This part closes the top of a painting robot's column, round the reducer that turns the arm.

- Datum: reducer axis on the column's deck, x toward the motor, mm.
- The reducer's flange is 147 across and 11 high. A turning sleeve of 100 diameter rises through its middle. A bought lip seal, 100 x 120 x 7, must sit from z = 25 to 32.
- Two M6 clamp screws at x = 94 and 120, heads up to z = 10, must be reachable by key with this part in place.
- The deck has M4 threads at (161, 0) and (96, ±46), and 4 mm dowels standing 6 proud at (107, ±46).
- A 4 mm gauge pin from the turning part above marks zero, at radius 74 and 156 degrees from x.
- Everything above z = 36 turns. A fixed post stands at y = −80.5.
- Overspray, IP65.
- 200 a year.

Height is tight, so the cover is 34 mm high and clears the turning parts by 2 mm. All screw heads are sunk.

It is sand cast in A356 with the rim down. The outline wraps a 78.5 mm radius round the reducer and a 50 mm radius round the clamp screws. The first clears the post by 2 mm. The roof is 4 mm thick.

A 147.2 mm bore fits over the reducer's flange with 0.1 mm all round. The seal is pressed in from below against a 2 mm lip. The lip's 104 mm bore clears the sleeve by 2 mm.

Over each clamp screw is a tapped M12 hole. A hex key passes through it, and a flush plug closes it afterwards.

The gauge pin's hole is reamed 5 mm deep into a thickened part of the roof. Because it defines the arm's zero, the cover can't rely on its screws for position. Two dowels 92 mm apart, with 0.01 mm of clearance, hold it.

The model, in build123d:

```python
"""Waist cover."""

import math
from collections import namedtuple
from build123d import *

PIN_R = 68  # the boss under the gauge pin's hole is centred 2 mm outside this radius
MASTER_PIN = 4
DRAFT = 1
STOCK = 2  # on the machined faces of castings
PRINT = 20  # length of core prints
LEAD_IN = 0.5
SLIDE = 0.01  # added to the diameter of the holes that slide over the dowels
GROOVE = (2, 1.15)
G18 = 9.73
G14 = 13.16  # ISO 228 G 1/4
PITCH = {3: 0.5, 4: 0.7, 5: 0.8, 6: 1, 8: 1.25, G18: 0.907, 12: 1.75, G14: 1.337, 25: 1.5}
CLEAR = {3: 3.4, 4: 4.5, 5: 5.5, 6: 6.6, 8: 9, 12: 13.5}
SUNK = {3: 6, 4: 8, 5: 10, 6: 11, 8: 14}  # counterbores
POINT = 0.3  # length of a drill's point, in diameters
Hollow = namedtuple("Hollow", "od flange pcd m body depth out proud length bore shaft out_d out_pcd out_m in_d in_pcd in_m")  # proud: the output, beyond the housing
SIZE32 = Hollow(147, 11, 132, 5, 115, 32.5, 25, 4.5, 65.5, 36, 44, 97, 72, 5, 54, 45, 4)  # axes 1 and 2
Bearing = namedtuple("Bearing", "d od width")
BIG_SEAL = Bearing(100, 120, 7)
SPAN = 110
CARRIER_SCREWS = [(-16, 0), (10, 0)]
KEY_HOLES = [(SPAN + x, y) for x, y in CARRIER_SCREWS]  # in the covers, to slacken the carrier by
KEY_PLUG = (12, 10)  # thread and length of the flush plugs in them
COVER_H, COVER_WALL, COVER_R = 34, 4, 78.5
WAIST_COVER = [(0, 0, COVER_R), (122, 0, 50)]
WAIST_COVER_SCREWS, WAIST_COVER_DOWELS = [(161, 0), (96, 46), (96, -46)], [(107, 46), (107, -46)]
COVER_DOWEL_IN = 6  # depth of these dowels on each side of the joint
WAIST_PIN = (74, 66)


def circle_of(pcd, count, start=0, at=(0, 0)):
    return [(at[0] + pcd / 2 * math.cos(a), at[1] + pcd / 2 * math.sin(a)) for a in (math.radians(start + 360 * k / count) for k in range(count))]


def normals(circles):
    """Outward direction of each tangent, anticlockwise from circle (x, y, r) to circle; a negative r is a hollow bend."""
    pairs = zip(circles, circles[1:] + circles[:1])
    return [math.atan2(b[1] - a[1], b[0] - a[0]) - math.acos((a[2] - b[2]) / math.dist(a[:2], b[:2])) for a, b in pairs]


def rim(circle, angle):
    return circle[0] + circle[2] * math.cos(angle), circle[1] + circle[2] * math.sin(angle)


def wrapped(circles, grow=0):
    """The outline that a string round these circles takes."""
    circles = [(x, y, r + grow) for x, y, r in circles]
    ways = normals(circles)
    with BuildSketch() as sketch:
        with BuildLine():
            for k, circle in enumerate(circles):
                sweep = (ways[k] - ways[k - 1]) % math.tau - math.tau * (circle[2] < 0)
                ThreePointArc(*(rim(circle, ways[k - 1] + sweep * f) for f in (0, 0.5, 1)))
                Line(rim(circle, ways[k]), rim(circles[(k + 1) % len(circles)], ways[k]))
        make_face()
    return sketch.sketch


def rounded(points, r, grow=0):
    """A polygon, moved out by grow, with corners of radius r."""
    with BuildSketch() as sketch:
        Polygon(*points, align=None)
        if grow:
            offset(amount=grow, kind=Kind.INTERSECTION)
        fillet(sketch.vertices(), r)
    return sketch.sketch


def oblong(u0, u1, v0, v1, r, grow=0):
    return rounded([(u0 - grow, v0 - grow), (u1 + grow, v0 - grow), (u1 + grow, v1 + grow), (u0 - grow, v1 + grow)], r)


def discs(d, points=((0, 0),)):
    with BuildSketch() as sketch:
        with Locations(*points):
            Circle(d / 2)
    return sketch.sketch


def polar(r, angle, at=(0, 0)):
    return circle_of(2 * r, 1, angle, at)[0]


def less(whole, *others, plus=()):
    with BuildSketch() as sketch:
        add([whole, *plus])
        for other in others:
            add(other, mode=Mode.SUBTRACT)
    return sketch.sketch


def opened(sketch, r):
    """What a cutter of that radius reaches of the sketch."""
    with BuildSketch() as reached:
        add(sketch)
        offset(amount=-r, mode=Mode.REPLACE)
        offset(amount=r, mode=Mode.REPLACE)
    return reached.sketch


AXES = {"X": Vector(1, 0, 0), "Y": Vector(0, 1, 0), "Z": Vector(0, 0, 1)}
ACROSS = {"X": Plane.YZ, "Y": Plane.XZ, "Z": Plane.XY}
Facing = namedtuple("Facing", "name side outline start end")  # a whole face, open all round
Pocket = namedtuple("Pocket", "name side outline start end fit", defaults=[False])  # fit: its walls are finished to size
Bore = namedtuple("Bore", "name side at d start end fit", defaults=[LEAD_IN])  # fit: the lead-in of one that is finished to size
Chamfer = namedtuple("Chamfer", "name side outline start end")  # on the outer edge of a face
Holes = namedtuple("Holes", "name side points d start end kind", defaults=["drill"])  # or flat, ream, tap, sink
Groove = namedtuple("Groove", "name side at d start end")  # for an O-ring; d is that of its middle


def toward(side):
    return AXES[side[1]] * (1 if side[0] == "+" else -1)


def spot(side, point, level):
    return ACROSS[side[-1]].from_local_coords(point) + AXES[side[-1]] * level


def facing(side, points, level):
    """Places on a face, with z pointing out of it."""
    return [Plane(spot(side, p, level), z_dir=toward(side)).location for p in points]


def prism(axis, sketch, start, end, taper=0):
    """The sketch, drawn at start, carried to end; with a taper it narrows on the way."""
    way = AXES[axis] * (1 if end > start else -1)
    with BuildPart() as solid:
        for face in (Pos(AXES[axis] * start) * (ACROSS[axis] * f) for f in sketch.faces()):
            extrude(face if face.normal_at().dot(way) > 0 else -face, abs(end - start), dir=way)
        if taper:
            draft([f for f in solid.faces() if abs(f.normal_at().dot(way)) < 0.5], Plane(AXES[axis] * start, z_dir=way), taper)
    return solid.part


def drafted(axis, sketch, low, parting, high, edge=(0, 0)):
    """A pattern that draws both ways from its parting, with the edges of its two ends rounded."""
    with BuildPart() as solid:
        for end, r in zip((low, high), edge):
            if end != parting:
                add(prism(axis, sketch, parting, end, DRAFT))
                if r:
                    fillet(solid.faces().sort_by(Axis((0, 0, 0), AXES[axis]))[0 if end < parting else -1].edges(), r)
    return solid.part


def drill_size(holes):
    return {"tap": round(20 * (holes.d - PITCH.get(holes.d, 0))) / 20, "ream": round(holes.d) - 0.2}.get(holes.kind, holes.d)


def drill_depth(holes):
    """To the end of the drill's full diameter: past the thread or the reamed length."""
    return abs(holes.end - holes.start) + {"tap": 2 * PITCH.get(holes.d, 0), "ream": 1}.get(holes.kind, 0)


def revolved(points):
    with BuildPart() as solid:
        with BuildSketch(Plane.XZ):
            Polygon(*points, align=None)
        revolve(axis=Axis.Z)
    return solid.part


def hole_shape(feature):
    depth, r = abs(feature.end - feature.start), feature.d / 2
    if isinstance(feature, Bore):
        c = min(feature.fit, depth / 3)
        wall = [(r + c, 0), (r, -c)] if c else [(r, 0)]
        points = [(0, 0), *wall, (r, -depth), (0, -depth)]
    elif feature.kind == "sink":
        points = [(0, 0), (r, 0), (0, -r)]
    elif feature.kind == "flat":
        points = [(0, 0), (r, 0), (r, -depth), (0, -depth)]
    else:
        core, deep = drill_size(feature) / 2, drill_depth(feature)
        points = [(0, 0), (r, 0), (r, -depth), *([(core, -depth), (core, -deep)] if deep > depth else []), (0, -deep - 2 * POINT * core)]
    return revolved(points)


def machine(features):
    """Cuts the features from the part that is being built."""
    for f in features:
        if isinstance(f, (Facing, Pocket)):
            add(prism(f.side[1], f.outline, f.end, f.start), mode=Mode.SUBTRACT)
        elif isinstance(f, Groove):
            add(prism(f.side[1], less(discs(f.d + GROOVE[0], [f.at]), discs(f.d - GROOVE[0], [f.at])), f.end, f.start), mode=Mode.SUBTRACT)
        elif isinstance(f, Chamfer):
            chamfer(faces().sort_by(Axis((0, 0, 0), toward(f.side)))[-1].outer_wire().edges(), abs(f.end - f.start))
        else:
            hole = hole_shape(f)
            with Locations(*facing(f.side, [f.at] if isinstance(f, Bore) else f.points, f.start)):
                add(hole, mode=Mode.SUBTRACT)


WAIST_PIN_HOLE = (WAIST_PIN[0], WAIST_PIN[1] + 90)


def drive_cover_pattern(circles):
    return drafted("Z", wrapped(circles), -STOCK, -STOCK, COVER_H, (0, 2))


def drive_cover_room(circles, screws, dowels):
    pairs = [wrapped([(*screw, 7.5), (*dowel, 7.5)]) for screw, dowel in zip(screws[1:], dowels)]
    return opened(less(wrapped([(0, 0, SIZE32.od / 2 - 1.5), (*circles[1][:2], circles[1][2] - COVER_WALL)]), discs(15, screws[:1]), *pairs), 2.5)


def drive_cover_core(circles, screws, dowels, pin):
    with BuildPart() as core:
        add(drafted("Z", drive_cover_room(circles, screws, dowels), -STOCK, -STOCK, COVER_H - COVER_WALL, (0, 2)))
        add(prism("Z", discs(BIG_SEAL.od + 9), COVER_H, SIZE32.out - 0.3, DRAFT), mode=Mode.SUBTRACT)
        add(prism("Z", discs(BIG_SEAL.d), 0, COVER_H + PRINT, DRAFT))
        add(prism("Z", discs(BIG_SEAL.od - 4), 0, COVER_H - COVER_WALL, DRAFT))
        roof = core.edges().filter_by(GeomType.CIRCLE).filter_by_position(Axis.Z, COVER_H - COVER_WALL - 0.1, COVER_H - COVER_WALL + 0.1)
        fillet(roof.filter_by(lambda edge: edge.is_closed and edge.radius > BIG_SEAL.od / 2), 2)
        add(prism("Z", oblong(KEY_HOLES[0][0], KEY_HOLES[1][0], 0, 0, 10, 11), COVER_H, COVER_H - KEY_PLUG[1], 8), mode=Mode.SUBTRACT)
        add(prism("Z", discs(18, [polar(PIN_R + 2, pin[1])]), COVER_H, SIZE32.out - 0.3, 5), mode=Mode.SUBTRACT)
    return core.part


def drive_cover_features(circles, screws, dowels, pin):
    return [Facing("rim", "-Z", wrapped(circles, 2), -STOCK, 0),
            Bore("pilot on the reducer", "-Z", (0, 0), SIZE32.od + 0.2, 0, SIZE32.flange + 6.5),
            Bore("seal seat", "-Z", (0, 0), BIG_SEAL.od, SIZE32.out - 0.3, SIZE32.out + BIG_SEAL.width),
            Bore("shaft clearance", "-Z", (0, 0), BIG_SEAL.d + 4, SIZE32.out + BIG_SEAL.width, COVER_H + 1, 0),
            Holes("dowels", "-Z", dowels, 4 + SLIDE, 0, COVER_DOWEL_IN + 1, "ream"),
            Holes("mastering pin", "+Z", [polar(*pin)], MASTER_PIN, COVER_H, COVER_H - 5, "ream"),
            Holes("screw heads", "+Z", screws, SUNK[4], COVER_H, COVER_H - 4.5, "flat"),
            Holes("screws", "+Z", screws, CLEAR[4], COVER_H - 4.5, -0.5),
            Holes("key holes", "+Z", KEY_HOLES, KEY_PLUG[0], COVER_H, COVER_H - KEY_PLUG[1] - 4, "tap")]


WAIST_COVER_PLAN = WAIST_COVER, WAIST_COVER_SCREWS, WAIST_COVER_DOWELS, WAIST_PIN_HOLE
pattern = drive_cover_pattern(WAIST_COVER)
core = drive_cover_core(*WAIST_COVER_PLAN)
features = drive_cover_features(*WAIST_COVER_PLAN)

with BuildPart() as piece:
    add(pattern)
    add(core, mode=Mode.SUBTRACT)
    machine(features)

result = piece.part
```
